We need the rail that closes the wheel bay on the outside of a six-wheeled competition robot. Two a year, one for each side; the second is turned half round.

Datum: the middle wheel's axis, on the rail's wheel-side face.
- Middle shaft: flanged bearing, 28.575 outside, on the axis.
- End axles: 3/8 in bolts, 295 each way and 3.2 up.
- Spacer bars: 1/4 in screws 92 each way, 0.8 and 43.8 up.
- End rails: channels that grip this rail from 22.2 below to 60.8 above the axis. Their flat ends 403.2 from the middle. #10 screws 16.5 outboard, at 368.3 and 393.7 on top and at 393.7 below.
- Winch plate, at one end: #10 screws at 215.9, 241.3, 317.5 and 342.9, all 41.8 up.
- Bumper: one #10 screw from above at 139.7 each way, 16.5 outboard. Its board stands 28.6 outboard.

Worst load: the robot hangs by 340 N a side, 325 from the middle.

The end rails fix the height at 83 mm, and a channel open to the outside gives flat flanges for their screws. I fold it from 3.04 mm 5052 sheet, which bends well, with 25.4 mm flanges that stay 3.2 mm clear of the bumper board. The length is 806 mm, just short of the end rails' bends.

Hanging gives 340 N × 325 mm = 110 N m. Even if this rail took it alone, the stress at the bearing hole would be under 20 MPa.

The bearing seat's edge is only 0.9 mm from the lower bend, where folding could pull it out of round. It is cut small and bored afterwards, 0.015 mm under the bearing. All holes are mirrored about the middle, so one part serves both sides. The bumper screws get 6.4 mm holes for clinch nuts, so nobody has to hold a nut. Further rows of holes in web and flanges leave places to mount things.

CAD program (build123d, mm):

```python
"""Outer rail.

x runs outboard from the web's wheel-side face, y along the rail from its middle, z up from its underside;
the middle wheel's axis is at z = 22.2. The z values in the constants are heights above the floor, 54 more.
"""

import math
from build123d import *

IN = 25.4
SIDES = (-1, 1)  # left, right
HOLE_M4 = 4.5
HOLE_10 = 5.2
HOLE_QUARTER = 6.8
HOLE_AXLE = 9.8
HOLE_CLINCH = 6.4
PRESS = 0.015
SHEET = 3.04
BEND_R = 4
RAIL_Z0, RAIL_Z1 = 54, 137  # underside and top of the side rails
RAIL_H = RAIL_Z1 - RAIL_Z0
FLANGE = IN
HOLE_IN = 16.5  # row of flange holes, from the web's wheel-side face
ROW_Y = [(k + 0.5) * IN for k in range(-16, 16)]  # flange holes of the side rails
FRAME_Y = ROW_Y[-1] + HOLE_IN
RAIL_HALF = FRAME_Y - SHEET - BEND_R - 0.2
WEB_ROW_Y, WEB_ROW_Z = ROW_Y[-11:-1], 118  # mounting holes in the webs
WEB_SPARE_Z, WEB_LAND = (96, 73), 3  # two more rows, wherever they leave this much metal
SEAT_HOLES = [(20, 81, HOLE_M4), (26, 75, HOLE_M4), (39, 79, HOLE_QUARTER), (52, 73, HOLE_QUARTER), (38, 100, HOLE_QUARTER), (25, 108, HOLE_M4), (52, WEB_ROW_Z, HOLE_10)]  # y, z, diameter, for other gearboxes
SEAT_SLOT, SEAT_SLOT_AT, SEAT_SLOT_ANGLE = (20, 6), (34, 115), 40
SPARE_AXLE_Y = (195, 222.5)  # for the shorter belts
WEB_WINDOWS = [(258, 96, 28), (219, 100, 22)]  # y, z, diameter
STANDOFF_AT = [(way * 92, z) for way in SIDES for z in (77, 120)]  # y, z
WHEEL_D = 6 * IN
AXLE_Z, DROP = WHEEL_D / 2, 3.2  # the middle wheels stand lower, so that it turns easily
END_AXLE_Z = AXLE_Z + DROP
BELT_PITCH = 5
BELT_TEETH = 160
PULLEY_TEETH = 42
BELT_SPAN = (BELT_TEETH - PULLEY_TEETH) * BELT_PITCH / 2
BELT_TILT = math.asin(DROP / BELT_SPAN)
END_AXLE_Y = BELT_SPAN * math.cos(BELT_TILT)
OUTER_BEARING = (3 / 8 * IN, 9 / 8 * IN, 5 / 16 * IN, 17, 31.1)
SIDE_BRACKET_Y = ROW_Y[-11]


def outline(points):
    """A closed outline through (x, y) or (x, y, corner radius)."""
    area = sum(a[0] * b[1] - a[1] * b[0] for a, b in zip(points, [*points[1:], points[0]]))
    points = points if area > 0 else points[::-1]
    with BuildSketch() as sketch:
        Polygon(*[p[:2] for p in points], align=None)
        for x, y, radius in [p for p in points if len(p) > 2 and p[2]]:
            fillet(sketch.vertices().sort_by_distance((x, y, 0))[0], radius)
    return sketch.sketch


def both_halves(half):
    return [*half, *[(-x, *rest) for x, *rest in half[::-1]]]


def bent_section(path, thickness):
    """The section of a bent sheet whose middle runs through (x, y) or (x, y, inside radius)."""
    ways = [(Vector(b[:2]) - Vector(a[:2])).normalized() for a, b in zip(path, path[1:])]
    faces = {1: [], -1: []}
    for point, before, after in zip(path, [ways[0], *ways], [*ways, ways[-1]]):
        left = Vector(-before.Y - after.Y, before.X + after.X) / (1 + before.dot(after))
        for side, corners in faces.items():
            corner = Vector(point[:2]) + left * (side * thickness / 2)
            outside = side * before.cross(after).Z < 0
            corners.append((corner.X, corner.Y, point[2] + thickness * outside if len(point) > 2 else 0))
    return outline(faces[1] + faces[-1][::-1])


def web_holes():
    """(y, z, diameter) of the web's holes, but for the bearing seat and the holes near it."""
    half = [(END_AXLE_Y, END_AXLE_Z, HOLE_AXLE), *[(y, END_AXLE_Z, HOLE_AXLE) for y in SPARE_AXLE_Y], *WEB_WINDOWS]
    free = [(y, z) for y in WEB_ROW_Y for z in WEB_SPARE_Z if all(math.dist((y, z), at) > (d + HOLE_10) / 2 + WEB_LAND for *at, d in half)]
    half += [(y, WEB_ROW_Z, HOLE_10) for y in WEB_ROW_Y] + [(y, z, HOLE_10) for y, z in free]
    return both_halves(half) + [(y, z, HOLE_QUARTER) for y, z in STANDOFF_AT]


low, top = SHEET / 2, RAIL_H - SHEET / 2
with BuildPart() as rail:
    path = [(FLANGE, low), (low, low, BEND_R), (low, top, BEND_R), (FLANGE, top)]
    extrude(Plane.XZ * bent_section(path, SHEET), amount=RAIL_HALF, both=True)
    with BuildSketch():
        with Locations(*[(HOLE_IN, y) for y in ROW_Y]):
            Circle(HOLE_10 / 2)
    extrude(amount=RAIL_H, mode=Mode.SUBTRACT)
    with Locations(*[(HOLE_IN, way * SIDE_BRACKET_Y, RAIL_H) for way in SIDES]):
        Hole(HOLE_CLINCH / 2, SHEET)
    with BuildSketch(Plane.YZ):
        for y, z, d in [*web_holes(), *both_halves(SEAT_HOLES), (0, WEB_ROW_Z, HOLE_10), (0, AXLE_Z, OUTER_BEARING[1] - PRESS)]:
            with Locations((y, z - RAIL_Z0)):
                Circle(d / 2)
        for way in SIDES:
            with Locations((way * SEAT_SLOT_AT[0], SEAT_SLOT_AT[1] - RAIL_Z0)):
                SlotOverall(*SEAT_SLOT, rotation=-way * SEAT_SLOT_ANGLE)
    extrude(amount=SHEET, mode=Mode.SUBTRACT)

result = rail.part
```
